Both legs of a walking toy robot hang from this block in its pelvis. The datum is the point on the robot's centre plane that lies midway between two level crosswise shafts. A 6 mm steel shaft lies 11 mm behind it and a 4 mm one 11 mm ahead. Each has a knurl and a collar, 2 mm wider and 1.2 mm thick, whose outer face lies 20.6 mm to the left.

A rocker 4 mm thick, with a 9.25 mm socket, turns about an upright axis 3 mm behind the datum, its middle 28 mm above, and is kept down by a 3 mm pin.

The pelvis has side windows 12.1 mm high, reaching 16.5 mm ahead and 17.5 mm behind. Around them the inner faces of its side walls stand at least 14.5 mm from the centre plane. The legs swing past 21 mm from the centre plane. A child's push on both feet puts 282 N fore and aft on the rocker's pivot, and about 190 N from each leg on the 6 mm shaft. Yearly need: 100,000.

Two shafts and a rocker must stay in line under a child's push, so one moulding carries all three. ABS is enough. 282 N acting 22 mm above the block gives 6.2 N·m, and the tower's hollow root, 18 × 29.5 mm with 1.6 mm walls, sees about 6 MPa; the spigot's root sees about 9.

The block is 12 mm high and fills the pelvis' windows. Its ends stand 20.7 mm out, 0.3 mm clear of the legs. Wider shoulders at ±14.2 mm lie inside the pelvis' walls and stop it sliding sideways.

End walls 4.4 mm thick seat the shafts. Each shaft is pressed into the left wall up to its collar and slips through the right one. Behind the collar's recess the left seat bears over about 2.8 mm: 190 / (6 × 2.8) is about 11 MPa.

A tapering tower ends in a 9 mm spigot for the rocker, bored for the pressed pin. Slides from both sides form the shafts' seats.

The part in FreeCAD (millimetres):

```python
"""Hip block. The datum lies at x = 0, y = 0, z = 155, as heights count from the floor; +x is the robot's left and +y its back."""

import math
import FreeCAD as App
import Part
from FreeCAD import Vector

HIP_Z = 155
PIVOT_Y = 11  # hip and ankle
LINK_Y = -11  # the 4 mm shaft
WALL = 1.6
DRAFT = 1
BOSS_DRAFT = 0.6
LEAD_IN = 0.3
FIT = 0.1  # a side, between pieces that are set together
PRESS = 0.03  # interference on the diameter of the pressed pin and shafts
SIDE = Vector(1, 0, 0)  # heights toward +x
PLAN = Vector(0, 0, 1)  # heights upward


def tan(degrees):
    return math.tan(math.radians(degrees))


def rect(x0, x1, y0, y1, r, z, by=0):
    """A rounded rectangle at the height z, moved inward; its corner radii follow."""
    x0, x1, y0, y1, r = x0 + by, x1 - by, y0 + by, y1 - by, r - by
    centres = [(x1 - r, y1 - r), (x0 + r, y1 - r), (x0 + r, y0 + r), (x1 - r, y0 + r)]
    corners = []
    for k, (x, y) in enumerate(centres):
        angles = [math.radians(90 * k + a) for a in (0, 45, 90)]
        corners.append([Vector(x + r * math.cos(a), y + r * math.sin(a), z) for a in angles])
    edges = []
    for a, b in zip(corners, corners[1:] + corners[:1]):
        edges.append(Part.Arc(*a).toShape())
        edges.append(Part.LineSegment(a[2], b[0]).toShape())
    return Part.Wire(edges)


def pad(x0, x1, y0, y1, r, root, tip, draft=DRAFT):
    """An extrusion from the height root to tip, which narrows toward tip."""
    by = abs(tip - root) * tan(draft)
    return Part.makeLoft([rect(x0, x1, y0, y1, r, root), rect(x0, x1, y0, y1, r, tip, by)], True, True)


def turned(axis, at, *profile):
    """A round solid about the axis through at, from steps (diameter, height) in rising order."""
    solid = None
    for (d0, h0), (d1, h1) in zip(profile, profile[1:]):
        if h0 == h1:
            continue
        base = at + axis * h0
        if d0 == d1:
            piece = Part.makeCylinder(d0 / 2, h1 - h0, base, axis)
        else:
            piece = Part.makeCone(d0 / 2, d1 / 2, h1 - h0, base, axis)
        solid = solid.fuse(piece) if solid else piece
    return solid


HIP_SHAFT = (6, 100)
LINK_SHAFT = (4, 86)
SHAFT_COLLAR = (2, 1.2)  # so much wider than its shaft, and so thick; it stops the shaft in the block's left end
PIN_D = 3
BLOCK_H = 12
BLOCK_Y = (-16.5, 17.5)
BLOCK_X = 20.7
BLOCK_END = 4.4  # its end walls, which seat the shafts
ROCKER_Y, ROCKER_Z = 3, 183
ROCKER_T = 4
ROCKER_SPIGOT = 9


def hip_block_forms():
    """Carries both shafts and the rocker; its ends fill the pelvis' side windows."""
    low, high, at = HIP_Z - BLOCK_H / 2, HIP_Z + BLOCK_H / 2, Vector(0, ROCKER_Y, 0)
    seat, top = ROCKER_Z - ROCKER_T / 2 - 0.15, ROCKER_Z + ROCKER_T / 2 - 0.1

    def tower(w):
        foot = rect(-9, 9, BLOCK_Y[0] + 4, BLOCK_Y[1] - 0.5, 3, high - 1.5 * w, w)
        head = rect(-6.5, 6.5, ROCKER_Y - 6.5, ROCKER_Y + 6.5, 3, seat - w, w)
        return Part.makeLoft([foot, head], True, True)

    skin = pad(-BLOCK_X, BLOCK_X, *BLOCK_Y, 1, low, high, BOSS_DRAFT)
    skin = skin.fuse(pad(-14.2, 14.2, BLOCK_Y[0] - 2.5, BLOCK_Y[1] + 2.5, 1, low, high, BOSS_DRAFT)).removeSplitter()  # shoulders inside the pelvis' walls
    spigot = turned(PLAN, at, (ROCKER_SPIGOT, seat), (ROCKER_SPIGOT - 0.08, top - 0.5), (ROCKER_SPIGOT - 1, top))
    skin = skin.fuse(tower(0)).fuse(spigot).removeSplitter()
    pin = PIN_D - PRESS
    skin = skin.cut(turned(PLAN, at, (pin, top - 9), (pin, top - LEAD_IN), (pin + 2 * LEAD_IN, top)))

    room = pad(BLOCK_END - BLOCK_X, BLOCK_X - BLOCK_END, BLOCK_Y[0] + WALL, BLOCK_Y[1] - WALL, 1, low, high - WALL)
    room = room.fuse(pad(-12.4, 12.4, BLOCK_Y[0] - 0.7, BLOCK_Y[1] + 0.7, 1, low, high - WALL)).removeSplitter()
    room = room.fuse(tower(WALL)).removeSplitter()
    root = top - 10.2
    room = room.cut(turned(PLAN, at, (6, root), (6 + 2 * (seat - root) * tan(DRAFT), seat)))
    return skin, room


def shaft_cores():
    """Each shaft is pressed into the left wall by its knurl, as far as its collar, and slips through the right one."""
    inner, sunk = BLOCK_X - BLOCK_END - 0.3, BLOCK_X - SHAFT_COLLAR[1] - FIT
    cores = []
    for y, d in ((PIVOT_Y, HIP_SHAFT[0]), (LINK_Y, LINK_SHAFT[0])):
        at, collar = Vector(0, y, HIP_Z), d + SHAFT_COLLAR[0] + 0.3
        cores.append(turned(SIDE, at, (d - PRESS, inner), (d - PRESS, sunk - LEAD_IN), (d + 2 * LEAD_IN, sunk), (collar, sunk), (collar, 50)))
        cores.append(turned(SIDE, at, (d + 0.02, -50), (d + 0.02, -inner)))
    return cores


# A shell is its skin, which the mould's cavity forms, less its room, which the core forms.
skin, room = hip_block_forms()
block = skin.cut(room)
for core in shaft_cores():
    block = block.cut(core)

result = block.removeSplitter()
Part.show(result)
```
